- A knob on this screw raises and lowers a welding gun, and the gun must stay where it is left. Heights are from a fixed mark on the slide.
- Nut: Tr 12 × 2, 18 long; its lower end travels between −54 and 11.
- Bush: bore 8, from 38 to 50, the screw's only bearing.
- Top plate: hole 8.5, upper face at 54. A collar, 14 across and 10 high with bore 8, rests on it and holds the screw by a 3 mm cross pin at 59.
- Knob: bore 8, from 64 to 80, set screw at 71; its grip's middle is at 84.5.
- The slide is closed at −72.
- Loads: 50 N of head and gun, up or down; 150 N sideways from a hand on the knob.
- Yearly need: 300.

"Stays where it is left" is met by the thread: a 2 mm lead on an 11 mm pitch diameter climbs at 3.3°, well inside friction. One turn is 2 mm of height.

The screw is turned from free-cutting steel, 135 long. The threaded part runs from −55 to 37.8. That covers the nut at its lowest and ends clear of the closed bottom, so no lower bearing is needed. Above it the shank drops to 7.96 for the bush. The shoulder takes upward load on the bush and the pinned collar takes downward load on the top plate, with 0.2 of end play between them.

The weakest section is the shank at the 3 mm pin hole. A hand's 150 N acts 25.5 above it, which is 3.8 N m and about 215 MPa; this steel yields well above that. A flat 0.5 deep from 66 to the top takes the knob's set screw.

CAD program (FreeCAD, mm):

```python
"""Height screw."""

import FreeCAD as App
import Part
from FreeCAD import Vector
import math

LEAD_IN = 0.4
RUN = 0.04
SHAFT_D, FLAT = 8, 0.5
KNOB_BORE_L = 16
SLIDE_TOP = 52
SCREW_D = 12
SCREW_LEAD = 2
SCREW_LOW = -55
SLIDE_END_T = 2
BLOCK_H = 14
COLLAR = (14, 10)
BLOCK_Z = SLIDE_TOP - BLOCK_H
KNOB_Z = SLIDE_TOP + SLIDE_END_T + COLLAR[1]


def hole(shape, spots, way, d, depth):
    for p in spots:
        shape = shape.cut(Part.makeCylinder(d / 2, depth, p, way))
    return shape


def turned(outline):
    """The half section (r, z) of a round piece, to revolve about z."""
    points = [Vector(r, 0, z) for r, z in outline]
    return Part.Face(Part.makePolygon(points + points[:1]))


def stepped(steps, bore=0, edge=LEAD_IN):
    """Outline of a shaft or sleeve from (diameter, z from, z to) steps, with its outside corners chamfered."""
    points = []
    for k, (d, z0, z1) in enumerate(steps):
        before, after = (steps[j][0] if 0 <= j < len(steps) else 0 for j in (k - 1, k + 1))
        points += [(d / 2 - edge, z0), (d / 2, z0 + edge)] if d > before + 2 * edge else [(d / 2, z0)]
        points += [(d / 2, z1 - edge), (d / 2 - edge, z1)] if d > after + 2 * edge else [(d / 2, z1)]
    z0, z1, r = steps[0][1], steps[-1][2], bore / 2
    return points + ([(r + edge, z1), (r, z1 - edge), (r, z0 + edge), (r + edge, z0)] if bore else [(0, z1), (0, z0)])


def helical_groove(shape, d, depth, root_w, angle, lead, turns):
    """Cuts a right-hand groove about z that passes +x at z = 0; with a negative depth, into the wall of a bore."""
    top_w = root_w + 2 * (abs(depth) + 0.2) * math.tan(math.radians(angle / 2))
    root, top = d / 2 - depth, d / 2 + math.copysign(0.2, depth)
    corners = [(root, -root_w / 2), (top, -top_w / 2), (top, top_w / 2), (root, root_w / 2)]
    points = [Vector(r, 0, z) for r, z in corners]
    section = Part.makePolygon(points + points[:1])
    helix = Part.Wire(Part.makeHelix(lead, lead, d / 2))
    one_turn = helix.makePipeShell([section], True, True)
    for k in turns:
        shape = shape.cut(one_turn.translated(Vector(0, 0, k * lead)))
    return shape


def flat(shape, z0, z1):
    """The flat on an 8 mm shaft that a set screw bears on."""
    corner = Vector(SHAFT_D / 2 - FLAT, -SHAFT_D, z0)
    return shape.cut(Part.makeBox(SHAFT_D / 2 + FLAT, 2 * SHAFT_D, z1 - z0, corner))


THREAD_DEPTH, THREAD_ROOT_W = 1.25, 0.6
SCREW_TOP = KNOB_Z + KNOB_BORE_L
HEIGHT_SCREW = stepped([(SCREW_D, SCREW_LOW, BLOCK_Z - 0.2), (SHAFT_D - RUN, BLOCK_Z - 0.2, SCREW_TOP)])
COLLAR_PIN_Z = KNOB_Z - COLLAR[1] / 2

screw = turned(HEIGHT_SCREW).revolve(Vector(0, 0, 0), Vector(0, 0, 1), 360)
screw = flat(screw, KNOB_Z + 2, SCREW_TOP)
screw = hole(screw, [Vector(SHAFT_D, 0, COLLAR_PIN_Z)], Vector(-1, 0, 0), 3, 2 * SHAFT_D)
screw = helical_groove(screw, SCREW_D, THREAD_DEPTH, THREAD_ROOT_W, 30, SCREW_LEAD,
                       range(SCREW_LOW // SCREW_LEAD - 1, BLOCK_Z // SCREW_LEAD + 1))

result = screw
Part.show(result)
```
